This is the inner half of a small gearmotor's case, which pupils open to see the gears. Datum: the output axis at x = y = 0, the parting plane at z = 0, z into this half, and x toward the motor.

- Output shaft: 5.4 mm, runs in this half with up to 6 N on it, at 200 rpm.
- Largest gear on that axis: radius 9.4.
- Fixed 2 mm gear pin: at x = 12, ends at z = 8.5; its gear, 7.15 in radius, starts at z = 7.1.
- Motor: 20 mm round, 15 across flats, lying along x, front at x = 26.3, with a 6 mm boss 1.6 long and a 5.7 mm pinion that reaches to x = 16.8.
- Mount: flat against z = 9.4, two M3 screws at x = 20, y = ±8.75.
- Other half: 1.6 mm pegs at x = −8.6, y = ±8.6; 2.2 mm tapping screws at x = 23.3, y = ±5.3.
- Retaining strap: 4.2 mm square window centred at x = 31.5, lying on z = 8.6.

Indoor use, greased. 8,000 a year.

One moulding has to locate the shaft, pin, motor and screws, so I mould it in ABS, which holds its size well and takes tapping screws. It opens toward the parting plane, with 0.5 degrees of draft.

Walls round the gears are 1.2 mm. The gear well's end is a polygon with its corners at a radius of 10.05 mm, which leaves about 0.4 mm round the largest gear and makes the case 22.5 mm high. The shaft runs directly in a 5.52 mm hole in the wall. At 6/(5.4 × 1.2) = 0.9 MPa it needs no bush.

A boss rises to z = 7.2, 0.1 mm short of the gear. The pin sits in it without play, and 0.9 mm of wall stays behind its end. The neck reaches to x = 38 and holds the first 11.7 mm of the motor. A 3.8 mm lug on it catches the strap's window, with a sloping side for the strap to ride up. Screw holes taper from 1.8 mm, for the thread to cut into.

CAD program (CadQuery, mm):

```python
"""Case base."""

import math
import cadquery as cq

sin, cos = lambda a: math.sin(math.radians(a)), lambda a: math.cos(math.radians(a))
DRAFT = 0.5
CASE_END, CASE_FRONT, CASE_HEIGHT, CASE_HALF, CASE_WALL = -11.25, 26.3, 22.5, 9.4, 1.2
CASE_NECK_END, CASE_NECK_FLAT, EAR_END = 38, 8.6, -16
FIX_X, FIX_SPAN, FIX_D = 20, 17.5, 3.1
CASE_SCREW, CASE_SCREW_SEAT = (23.3, 5.3), 7.4
PEG, PEG_D, CORING = (-8.6, 8.6), 1.6, (23.9, 8.8)
LUG_X, LUG = 31.5, 3.8
SHAFT_D = 5.4
PIN_D = 2
JOURNAL_PLAY = 0.12
IDLER_PIN = (-8.5, 9.5)
CENTRES = 12
CROWN_Z = (-7.1, -3.95, -2.95, 3.4)
CAN_D = 20
CAN_FLATS = 15


def polar(radius, angle):
    return radius * cos(angle), radius * sin(angle)


def cone_pair(x, y, bottom, top, height):
    """Two drafted pins standing on z = 0, at y and -y."""
    cone = cq.Solid.makeCone(bottom, top, height)
    return cq.Workplane("XY").pushPoints([(x, -y), (x, y)]).eachpoint(lambda loc: cone.moved(loc))


def can_section(size):
    """The motor's round with its two flats, larger by size."""
    return cq.Sketch().circle((CAN_D + size) / 2).rect(2 * CAN_D, CAN_FLATS + size, mode="i")


def case_room():
    """The hollow of a case half: gear well, pinion channel and motor pocket."""
    well, depth = CASE_HEIGHT / 2 - CASE_WALL, CASE_HALF - CASE_WALL
    lean = sin(0.6) / cos(0.6)
    # the can's seat leans with the draft
    seat_side = (
        cq.Workplane("XZ")
        .polyline([
            (CASE_FRONT - lean * (CAN_D + CAN_FLATS / 2), -CAN_D),
            (CASE_NECK_END + 2, -CAN_D),
            (CASE_NECK_END + 2, CAN_D),
            (CASE_FRONT + lean * (CAN_D - CAN_FLATS / 2), CAN_D),
        ])
        .close()
        .extrude(CAN_D, both=True)
    )
    pocket = (
        cq.Workplane("YZ", origin=(CASE_FRONT - 1, 0, 0))
        .placeSketch(can_section(0.1))
        .extrude(CASE_NECK_END - CASE_FRONT + 2)
        .intersect(seat_side)
    )
    gear_well = (
        cq.Workplane("XY")
        .polyline([polar(well, 90 + 22.5 * k) for k in range(9)] + [
            (16, -well), (16, -7.6), (18.7, -5.9), (20.7, -2), (CASE_FRONT - CASE_WALL, -2),
            (CASE_FRONT - CASE_WALL, 2), (20.7, 2), (18.7, 5.9), (16, 7.6), (16, well),
        ])
        .close()
        .extrude(depth, taper=DRAFT)
    )
    channel = cq.Workplane("YZ", origin=(CENTRES, 0, 0)).circle(3.1).extrude(CASE_FRONT - CENTRES + 1)
    return gear_well.union(pocket).union(channel)


def case_half():
    """What both halves share; they part at z = 0."""
    body = (
        cq.Workplane("XY", origin=((CASE_END + CASE_FRONT) / 2, 0, 0))
        .placeSketch(cq.Sketch().rect(CASE_FRONT - CASE_END, CASE_HEIGHT).vertices().fillet(2))
        .extrude(CASE_HALF, taper=DRAFT)
    )
    neck = (
        cq.Workplane("YZ", origin=(CASE_FRONT - 2, 0, 0))
        .placeSketch(
            cq.Sketch()
            .circle(CASE_HEIGHT / 2 - 0.1)
            .push([(0, CASE_NECK_FLAT / 2)])
            .rect(CASE_HEIGHT, CASE_NECK_FLAT, mode="i")
        )
        .extrude(CASE_NECK_END - CASE_FRONT + 2)
    )
    # the neck's end leans with the draft
    neck_end = (
        cq.Workplane("XZ")
        .polyline([(CASE_NECK_END, 0), (CASE_NECK_END + 1, 0), (CASE_NECK_END + 1, CASE_HALF), (CASE_NECK_END - 0.2, CASE_HALF)])
        .close()
        .extrude(CASE_HEIGHT, both=True)
    )
    # lug for the strap
    lug = (
        cq.Workplane("XZ")
        .polyline([(LUG_X - LUG / 2, CASE_NECK_FLAT), (LUG_X + LUG / 2, CASE_NECK_FLAT), (LUG_X, CASE_HALF), (LUG_X - LUG / 2, CASE_HALF)])
        .close()
        .extrude(LUG / 2, both=True)
    )
    # ear
    ear = (
        cq.Workplane("XY", origin=(EAR_END + 3, 0, 0))
        .rect(6, 5.5)
        .extrude(CASE_WALL)
        .edges("|Z")
        .fillet(1)
        .cut(cq.Workplane("XY", origin=(EAR_END + 2.6, 0, 0)).circle(1.4).extrude(CASE_WALL))
    )
    return (
        body.union(neck)
        .cut(neck_end)
        .union(lug)
        .union(ear)
        .cut(case_room())
        .cut(cq.Workplane("XY").circle((SHAFT_D + JOURNAL_PLAY) / 2).extrude(2 * CASE_HALF))
        .cut(cone_pair(FIX_X, FIX_SPAN / 2, FIX_D / 2 + 0.1, FIX_D / 2, CASE_HALF))
        .cut(cone_pair(*CORING, 1.1, 1, 6))
    )


seat = -CROWN_Z[0] + 0.1
idler = cq.Workplane("XY", origin=(CENTRES, 0, seat))

result = (
    case_half()
    .union(idler.circle(2.2).extrude(CASE_HALF - CASE_WALL - seat))
    .cut(idler.circle(PIN_D / 2).extrude(-IDLER_PIN[0] - seat))
    .cut(cone_pair(*CASE_SCREW, 0.9, 0.82, CASE_SCREW_SEAT - 0.1))
    .cut(cone_pair(*PEG, PEG_D / 2 + 0.05, PEG_D / 2, 3))
)
```
